Under a pool robot a soft scrubbing strip rocks 23° each way, 11 times a second. It needs a core that carries it across the width and passes the drive from one end to the other. From the robot's middle, the strip covers ±137.5 mm. At each end a plastic journal fits over the core; it runs in a 12.25 mm bore from 138 to 143 and should keep 1.5 mm of wall. An M3 x 8 screw holds it, with its head seated at 147. Strip and journals will be shaped to suit the core you choose. If a stone jams the far end in mid-stroke, the drive puts 1.3 N m through it, and it should twist by no more than a few degrees. It lives in chlorine or salt water. 20,000 a year.

Torque has to pass from the core to the strip and the journals without keys or pins, so a square section suits. A 6 mm square is 8.5 mm over its corners and leaves about 1.7 mm of wall in a 12 mm journal.

At 1.3 N m the shear stress is 1300/(0.208 × 6³) = 29 MPa, and the bar twists 1.5° over its length. In plastic the twist would be many times that, and the far end would hardly scrub. 316 stands pool water and is sold as square bar.

It is sawn to 289 mm, so that each end stops 2.5 mm short of the screw head's seat and the screw can clamp the journal. Both ends are drilled 9 mm deep and tapped M3 for 7 mm; the screw uses 5.5. Tumbling takes off the burrs, which would cut the strip as it is pushed on.

The model, in CadQuery:

```python
"""Brush bar."""

import cadquery as cq

ROCKER_BAR = 6
ROCKER_HALF = 144.5
ROCKER_THREAD, ROCKER_DRILL = 7, 9  # depths of the M3 hole in each end of the bar

bar = cq.Workplane("XY").box(ROCKER_BAR, ROCKER_BAR, 2 * ROCKER_HALF)
for end in (">Z", "<Z"):
    bar = bar.faces(end).workplane().cboreHole(2.5, 3, ROCKER_THREAD, depth=ROCKER_DRILL)

result = bar
```
